A reamer's handle tube, 20 mm outside and 16.5 mm inside, passes through a sleeve on a robot's wrist, and a powered handpiece drives the shaft inside it. The collar joins tube and handpiece, and locks the handle in the sleeve at every 45°. The datum is the sleeve's rear face, from which a 4 mm pin stands out 3 mm at 13.5 mm radius. The tube ends 10 mm behind that face. An M5 set screw in the sleeve clamps it, and so keeps the collar on the pin. The handpiece's nose is 23.96 mm in diameter and 12 mm long, and its shoulder stops 27 mm behind the datum. The collar passes on a thrust of 200 N and a reaction of 12 N m, while the 8 mm shaft turns freely through it. Everything is washed and steamed. 300 a year.

Everything here is round about one axis, so the collar is turned from 304 bar, which stands washing and steam. It is 42 mm across and 27 mm long, from the sleeve to the handpiece's shoulder.

The bore has three steps. The tube enters a 20.1 mm bore and butts on a step 10 mm in, so the thrust goes into its end and not into a screw. Between the ends a 16.5 mm bore continues the tube's own. At the rear a 24 mm bore, 12.5 mm deep, takes the nose with 0.5 mm to spare, so that the handpiece rests on its shoulder.

Eight holes of 4.1 mm in the front face give the 45° steps. The pin takes 12,000 / 13.5 = 890 N, or 71 MPa in shear. An M5 set screw holds the tube, and an M6 with a dog point the nose. A flat point has nothing in reserve: the nose is round, and 12 N m pull at its rim with 12,000 / 12 = 1,000 N. Tightened with 4 N m, a stainless M6 presses with 4,000 / (0.2 × 6) = 3,300 N, and at a friction of 0.15 its point and the bore opposite hold 2 × 0.15 × 3,300 = 1,000 N. If they slip, the handpiece spins. So the dog point, 4 mm across and 3 mm long, enters a hole in the nose and bears 80 MPa in shear; the screw is 12 mm long in all and ends flush. The hole is asked of the handpiece's designer: flat-bottomed, 4.1 mm across, 3.5 mm deep and 6 mm from the shoulder, on the side away from the grip. It leaves 1.4 mm of the nose's wall. A handpiece without it must not be fitted. The M5 stands at 22.5°, between two index holes. Set screws need a key at each change of tool, which is slower than a quick coupling.

The part in FreeCAD (millimetres):

```python
"""Handle collar. Indexes on the sleeve's pin, and takes the nose of the handpiece.
Along z, which points from the handpiece to the sleeve; the datum, the sleeve's rear face, is at z = -95."""

import math
import FreeCAD as App
import Part
from FreeCAD import Vector

LEAD_IN = 0.5


def polar(radius, angle, centre=(0, 0)):
    return centre[0] + radius * math.cos(math.radians(angle)), centre[1] + radius * math.sin(math.radians(angle))


def turned(*corners):
    """Revolves (diameter, z) corners about z."""
    points = [Vector(d / 2, 0, z) for d, z in corners]
    face = Part.Face(Part.makePolygon(points + points[:1]))
    return face.revolve(Vector(0, 0, 0), Vector(0, 0, 1), 360)


def drill(diameter, depth, places):
    """Blind holes down from each place, with the drill's point below the depth."""
    cutter = turned((0, 0), (diameter, 0), (diameter, -depth), (0, -depth - 0.3 * diameter))
    return [cutter.translated(place) for place in places]


def tap(size, depth, z, angle=0):
    """A tapped hole through the wall from the -y side, turned about z; it starts 1 mm outside the collar."""
    cutter = Part.makeCylinder(size / 2, depth + 1, Vector(0, -COLLAR / 2 - 1, z), Vector(0, 1, 0))
    return cutter.rotated(Vector(0, 0, 0), Vector(0, 0, 1), angle)


SLEEVE_Z = (-95, -53)
TUBE = 20
TUBE_BORE = 16.5
COLLAR = 42
COLLAR_Z = -122
INDEX, INDEX_R, INDEX_ANGLES = 4, 13.5, range(0, 360, 45)  # the handle locks every 45 degrees
HANDPIECE_NOSE = (24, 12)

front, (nose, deep) = SLEEVE_Z[0], HANDPIECE_NOSE
seat = TUBE + 0.1
shoulder = COLLAR_Z + deep + 0.5
collar = turned(
    (nose + 2 * LEAD_IN, COLLAR_Z),
    (COLLAR - 2 * LEAD_IN, COLLAR_Z), (COLLAR, COLLAR_Z + LEAD_IN),
    (COLLAR, front - LEAD_IN), (COLLAR - 2 * LEAD_IN, front),
    (seat + 2 * LEAD_IN, front), (seat, front - LEAD_IN),
    (seat, front - 10),
    (TUBE_BORE + 2 * LEAD_IN, front - 10), (TUBE_BORE, front - 10 - LEAD_IN),
    (TUBE_BORE, shoulder + LEAD_IN), (TUBE_BORE + 2 * LEAD_IN, shoulder),
    (nose, shoulder),
    (nose, COLLAR_Z + LEAD_IN),
)
holes = drill(INDEX + 0.1, 5, [Vector(*polar(INDEX_R, a), front) for a in INDEX_ANGLES])
holes.append(tap(6, (COLLAR - nose) / 2 + 1, COLLAR_Z + 6))  # for a dog point, which enters a hole in the nose
holes.append(tap(5, (COLLAR - TUBE) / 2 + 1, front - 6, 22.5))

result = collar.cut(holes)
Part.show(result)
```
